A slim carbon strut, 11 mm outside and 9 mm inside, braces each half of a crop sprayer's boom, and needs an end piece that bolts on at the hub and at the boom alike. Measured from the axis of the M3 bolt, the tube begins 14 mm away; at the boom the piece goes between two legs 4 mm apart, with the boom's tube 6.5 mm from the bolt's axis, and at the hub it lies against one side of a flat bracket, whose lower corner reaches 12.17 mm along the strut. The strut pulls and pushes with up to 150 N, spray wets the joints, and 600 pieces go into a year's aircraft.

One shape for both ends keeps this to a single job of 600. It is turned from 6061 bar to the strut's own 11 mm, and then two flats are milled to leave a 4 mm tongue that fills the gap between the legs. The flats run to 13 mm from the bolt's axis. If they ended at 12 mm, the full round behind them would run 0.17 mm into the bracket's corner at the hub; at 13 mm it clears the corner by 0.83 mm, and 1 mm of full round is left at the shoulder.

Round the 3.2 mm bolt hole the tongue is 9 mm wide and its nose ends 4.5 mm from the axis, so it clears the boom. At least 19 mm² is left beside the hole, and 150 N gives 8 MPa there. At the hub the load enters by one face, 2 mm off the tongue's middle, and this bending of 300 N mm adds about 23 MPa. The 31 MPa in all is still far below the 240 MPa at which 6061-T6 yields.

At the other end a plug, 8.85 mm thick and 14 mm long, goes into the tube and is bonded. The gap of 0.075 mm all round is for the adhesive. Over 389 mm² of bond, 150 N is only 0.4 MPa. A shoulder takes the push on the tube's end, so the bond mainly carries pull. Black anodising protects the piece from spray.

CAD program (build123d, mm):

```python
"""Strut eye."""

import math
from build123d import *

TONGUE = 4
EYE_D, EYE_NOSE, EYE_FLAT, EYE_SHOULDER, EYE_PLUG, EYE_PLUG_D = 11, 4.5, 11, 14, 14, 8.85


def sin(a):
    return math.sin(math.radians(a))


def tan(a):
    return math.tan(math.radians(a))


BELOW = (Align.CENTER, Align.CENTER, Align.MAX)
CUT = Mode.SUBTRACT


def outline(points):
    """A face through the corners (x, y), or (x, y, radius) where they are rounded."""
    if sum(a[0] * b[1] - a[1] * b[0] for a, b in zip(points, points[1:] + points[:1])) < 0:
        points = points[::-1]
    spots, runs = [Vector(p[0], p[1]) for p in points], []
    for k, p in enumerate(points):
        back, on = (spots[k - 1] - spots[k]).normalized(), (spots[(k + 1) % len(spots)] - spots[k]).normalized()
        half, r = back.get_angle(on) / 2, p[2] if len(p) > 2 else 0
        runs.append([spots[k] + back * (r / tan(half)), spots[k] + (back + on).normalized() * (r / sin(half) - r), spots[k] + on * (r / tan(half))] if r else [spots[k]])
    edges = []
    for run, following in zip(runs, runs[1:] + runs[:1]):
        edges += [Edge.make_three_point_arc(*run)] if len(run) == 3 else []
        edges += [Edge.make_line(run[-1], following[0])] if (run[-1] - following[0]).length > 1e-6 else []
    return Face(Wire(edges))


def spun(points, mode=Mode.ADD, on=Plane.XY):
    """Revolves the half section (r, z) about the plane's normal."""
    revolve(on.location * (Plane.XZ * outline(points)), Axis(on.origin, on.z_dir), mode=mode)


def holes(on, spots, d, deep):
    """Flat-bottomed holes down from a plane."""
    with Locations(on), Locations(*[tuple(p) for p in spots]):
        Cylinder(d / 2, deep, align=BELOW, mode=CUT)


def across(x):
    """The plane square to the x axis at that x: its own x is the part's y, its own y is the part's z."""
    return Plane.YZ.offset(x)


EYE_PROFILE = [(EYE_D / 2 - 2, -EYE_NOSE), (EYE_D / 2 - 1, 1 - EYE_NOSE), (EYE_D / 2 - 1, EYE_FLAT - 3), (EYE_D / 2, EYE_FLAT), (EYE_D / 2, EYE_SHOULDER), (EYE_PLUG_D / 2, EYE_SHOULDER),
               (EYE_PLUG_D / 2, EYE_SHOULDER + EYE_PLUG - 0.6), (EYE_PLUG_D / 2 - 0.6, EYE_SHOULDER + EYE_PLUG)]

with BuildPart() as eye:
    spun([(0, -EYE_NOSE), *EYE_PROFILE, (0, EYE_SHOULDER + EYE_PLUG)])
    with Locations(*[(s * (TONGUE + EYE_D) / 2, 0, EYE_FLAT + 2) for s in (1, -1)]):  # the flats pass the hub bracket's corner, at 12.17
        Box(EYE_D, 2 * EYE_D, 2 * EYE_FLAT, align=BELOW, mode=CUT)
    holes(across(TONGUE), [(0, 0)], 3.2, 2 * TONGUE)

result = eye.part
```
